- Carries a toy robot's upper arm on its shoulder ball, and lets it spread by 60° in clicks of 10°. Left and right arms are mirror images; 60,000 pieces a year cover both.
- Datum: the spread axis; directions from the middle of the travel.
- Post: 8 mm diameter, fixed in the ball.
- Click ring on one face: 12 ridges, 30° apart, radius 7.2 to 9.3, 0.5 high, 45° flanks, pressed with 16 N.
- Two fixed keys at ±90°, 2.4 wide, radius 11 to 14.2.
- Ball: its wall lies between radius 16.4 and 19. A slot in it passes the lever and stops it at ±30°. It guides the face away from the click ring all along, 0.2 off. On the click ring's side it stands 2.2 off within ±38°, to pass a cable, and guides the lever only beyond that.
- Upper arm: two 2.6 mm screws parallel to the axis, 24.6 out, at −27.5° and +9.5°.
- Load: 25 N at the hand, 127 from the axis at +43°, in the plane of travel or across it.

The load across the plane decides the material. The hand lies 93 mm out along the lever and 87 mm beside it. At the ball's surface, 19 mm out, a section of 13 by 4.5 mm is bent by 25 N × 74 mm, which makes 42 MPa, and twisted by 25 N × 87 mm, which makes 31 MPa of shear. Together they act like 68 MPa. ABS would yield; PBT with 30% glass breaks at nearly twice that stress. In the plane of travel the same section sees only 23 MPa. Pushed toward the click ring near the middle of its travel, the lever has only the cable's gap behind it and is held at its disc. The worst section then lies 9.5 mm out, where 25 N × 83.5 mm makes 48 MPa; with the twist that acts like 72 MPa, which the glass-filled PBT still bears.

I mould the lever flat, with a disc of 10.6 mm radius that turns just inside the keys. Its bore is 8.2 mm. Each face has 36 V grooves, one every 10°. With grooves on both faces, the lever serves the other arm turned over, and one mould does for both.

Outside the ball a cross-bar 6.6 mm wide carries the two screw holes, 15.6 mm apart. Its inner edge lies 20 mm from the axis, so it clears the ball.

CAD program (CadQuery, mm):

```python
"""Spread lever. x points along the lever. Both faces are grooved, so that it serves the right arm turned over."""

import math
import cadquery as cq

FIT_DRAFT = 0.6
PLAY = 0.15  # a side, in journals and seats
LEAD_IN = 0.4
CLEAR_D = 2.9
POST_D = 8.0
RIDGE_HIGH = 0.5
SMALL_TEETH = (7.0, 9.5, 36)  # inner radius, outer radius, grooves: a click each 10 degrees, 0.26 N m; a spread arm with its load asks 0.08
TILT_RANGE = (7.0, 67.0)  # of the elbow's axis from level; the upper arm hangs 17 degrees further out, and on its lowest click clears the legs while the waist is square
LEVER_THICK, LEVER_R, LEVER_WIDE, LEVER_REACH, LEVER_EYES = 4.5, 10.6, 13.0, 24.6, (-9.5, -46.5)
LEVER_ANGLE = -sum(TILT_RANGE) / 2


def slope(degrees):
    return math.tan(math.radians(degrees))


def polar(r, degrees):
    return r * math.cos(math.radians(degrees)), r * math.sin(math.radians(degrees))


def ridges(r0, r1, count):
    """Radial V-shaped teeth that stand to both sides of z = 0."""
    tooth = (
        cq.Workplane("YZ")
        .polyline([(RIDGE_HIGH, 0), (0, RIDGE_HIGH), (-RIDGE_HIGH, 0), (0, -RIDGE_HIGH)])
        .close()
        .extrude(r1 - r0)
        .val()
    )
    return cq.Workplane("XY").polarArray(r0, 0, 360, count).eachpoint(lambda loc: tooth.moved(loc))


def socket(z0, z1, d, draft=0.0, lead_in=LEAD_IN):
    """A bore about z from its chamfered mouth at z0; with draft it narrows to d at z1."""
    r = d / 2 + abs(z1 - z0) * slope(draft)
    profile = [(0, z0), (r + lead_in, z0), (r, z0 + math.copysign(lead_in, z1 - z0)), (d / 2, z1), (0, z1)]
    return cq.Workplane("XZ").polyline(profile).close().revolve(360, (0, 0, 0), (0, 1, 0))


eyes = [cq.Vector(*polar(LEVER_REACH, LEVER_ANGLE - a)) for a in LEVER_EYES]
middle = (eyes[0] + eyes[1]) * 0.5
span = eyes[1] - eyes[0]

disc = cq.Workplane("XY").circle(LEVER_R).extrude(LEVER_THICK, taper=FIT_DRAFT)
arm = (
    cq.Workplane("XY")
    .rect(middle.x, LEVER_WIDE, centered=(False, True))
    .extrude(LEVER_THICK, taper=FIT_DRAFT)
)
yoke = (
    cq.Workplane("XY")
    .center(middle.x, middle.y)
    .slot2D(span.Length + 6.6, 6.6, math.degrees(math.atan2(span.y, span.x)))
    .extrude(LEVER_THICK, taper=FIT_DRAFT)
)
holes = cq.Workplane("XY").pushPoints(eyes).circle(CLEAR_D / 2).extrude(LEVER_THICK, taper=-FIT_DRAFT)
grooves = ridges(*SMALL_TEETH)

result = (
    disc.union(arm)
    .union(yoke)
    .cut(holes)
    .mirror("XY")
    .cut(socket(-LEVER_THICK, 0, POST_D + 2 * PLAY - 0.1, FIT_DRAFT))
    .cut(socket(0, -1, POST_D + 2 * PLAY - 0.1))
    .cut(grooves)
    .cut(grooves.translate((0, 0, -LEVER_THICK)))
)
```
